The rotating core of a small two-pole DC motor is a stack of identical sheets, 40 mm long in all. Design the sheet; 500 cores are needed a year.

Requirements:
- Press on a knurled shaft seat, 10.04 mm across.
- Turn inside poles bored to 36.7 mm, without touching.
- Carry 0.6 mWb from pole to pole, alternating at 80 Hz. Each pole spans 104°.
- Hold twelve equally spaced bundles of 28 wires, each wire 0.6 mm, inside a 0.25 mm liner. Wires are laid in from outside, a few at a time.
- Keep each bundle in with a strip 4.4 mm wide and 0.5 mm thick, slid in from the end.

Reversing flux calls for thin electrical steel: M400-50A, 0.5 mm thick, coated with bonding varnish. The varnish insulates the sheets from each other and, baked after stacking, joins them into one block to press on the shaft. Eighty make a core, and at 40,000 a year a progressive die pays; it pierces the bore, punches the slots and blanks the disc.

A 36 mm outside diameter leaves a 0.35 mm air gap. The teeth are parallel, 3.4 mm wide, so their flux density stays even along their length. About 3.5 teeth lie under a pole, which gives 0.6 mWb / (3.5 × 3.4 × 40 mm²) = 1.3 T.

Each slot has a round bottom, so that the liner can fold without a sharp crease. Inside the liner about 17 mm² remains for 7.9 mm² of copper, a fill of 46%.

The 2 mm mouth passes the 0.6 mm wire easily but holds back the 4.4 mm strip. The lips beside it are 1.4 mm thick or more, nearly three sheet thicknesses, which suits the punch.

The model, in CadQuery:

```python
"""Lamination."""

from math import cos, radians, sin, tan
import cadquery as cq

CORE_SEAT_D = 10
CORE_D = 36
SHEET_T = 0.5
SLOTS, TOOTH_W, SLOT_ROOT_R, SLOT_TOP, SLOT_MOUTH, SLOT_CORNER = 12, 3.4, 1, 16.4, 2, 0.3
HALF_SLOT = 180 / SLOTS
SLOT_CENTRE = (TOOTH_W / 2 + SLOT_ROOT_R) / sin(radians(HALF_SLOT))


def polar(r, angle):
    return r * cos(radians(angle)), r * sin(radians(angle))


def slot_section(inset=0, top=SLOT_TOP):
    """A round-bottomed slot on +x between parallel teeth, narrowed by inset and cut off at top."""
    r = SLOT_ROOT_R - inset
    x, y = polar(r, 90 + HALF_SLOT)
    half = y + (top - SLOT_CENTRE - x) * tan(radians(HALF_SLOT))
    return (
        cq.Workplane("XY")
        .moveTo(SLOT_CENTRE + x, -y)
        .lineTo(top, -half)
        .lineTo(top, half)
        .lineTo(SLOT_CENTRE + x, y)
        .threePointArc((SLOT_CENTRE - r, 0), (SLOT_CENTRE + x, -y))
        .close()
    )


def slot_punch(thickness):
    mouth = (
        cq.Workplane("XY")
        .center(CORE_D / 2, 0)
        .rect(2 * (CORE_D / 2 - SLOT_TOP) + 1, SLOT_MOUTH)
        .extrude(thickness)
    )
    return slot_section().extrude(thickness).edges("|Z").edges(">X").fillet(SLOT_CORNER).union(mouth)


thickness = SHEET_T
bore = CORE_SEAT_D

lamination = cq.Workplane("XY").circle(CORE_D / 2).circle(bore / 2).extrude(thickness)
slot = slot_punch(thickness)
for i in range(SLOTS):
    lamination = lamination.cut(slot.rotate((0, 0, 0), (0, 0, 1), i * 360 / SLOTS))

result = lamination
```
